- A screw clamps a drone's belly plate to its floor frame, with a soft plastic skin and a foam gasket between them. This part takes the clamp load so that skin and foam do not.
- Datum: top face of the belly plate, z = 0.
- Skin: 1.7 mm thick, with an 8.5 mm hole. It must slide up to 0.5 mm any way as it warms and cools.
- Foam fills the space up to z = 3.1; its hole is cut to suit.
- Floor frame: z = 3.1 to 4.6, with a 5.15 mm hole. A bracket sits flat on top of it.
- Screw: M3 from below, about 1.5 kN.
- The part must stay on the frame while the frame is lowered into the skin.
- 720 a year.

A plain tube would do the clamping but would fall out before the frame is in place. This one is stepped: a 5 mm pilot is glued into the frame's hole and a 7 mm body stands below it.

The body is 3.1 mm long, exactly the space between plate and frame, so metal meets metal. The pilot is 1.3 mm long in a frame of 1.5 mm. Being 0.2 mm short, it never holds the bracket off.

A 7 mm body in the 8.5 mm hole leaves 0.75 mm all round for the skin's 0.5 mm. The bore is 3.4 mm for the screw. The shoulder bears on 17.7 mm² of frame, so 1.5 kN gives 85 MPa, comfortable for 6061-T6.

It is turned from bar in one chucking, with a small chamfer to lead the pilot in, then tumbled.

The part in CadQuery (millimetres):

```python
"""Crush sleeve."""

import cadquery as cq

ARM_Z = 460
THIN = 1.5
M3_CLEAR = 3.4
FOAM_GAP = 1.4
WALL = 1.7
BELLY = 80
BELLY_Z = ARM_Z - BELLY
FLOOR_Z = BELLY_Z + WALL + FOAM_GAP
SLEEVE_D, SLEEVE_PILOT = 7, 5  # carries each belly screw's clamp load past the shell


def turned(profile):
    """A body of revolution about Z, from (diameter, z) corners."""
    return (
        cq.Workplane("XZ")
        .polyline([(d / 2, z) for d, z in profile])
        .close()
        .revolve(360, (0, 0, 0), (0, 1, 0))
    )


def sleeve_profile():
    """From the pilot, which is bonded into the floor frame."""
    shoulder = FLOOR_Z - BELLY_Z
    end = shoulder + THIN - 0.2
    return [(SLEEVE_PILOT - 0.6, end), (SLEEVE_PILOT, end - 0.3), (SLEEVE_PILOT, shoulder), (SLEEVE_D, shoulder), (SLEEVE_D, 0)]


profile = sleeve_profile()

result = turned([(M3_CLEAR, profile[0][1]), *profile, (M3_CLEAR, 0)])
```
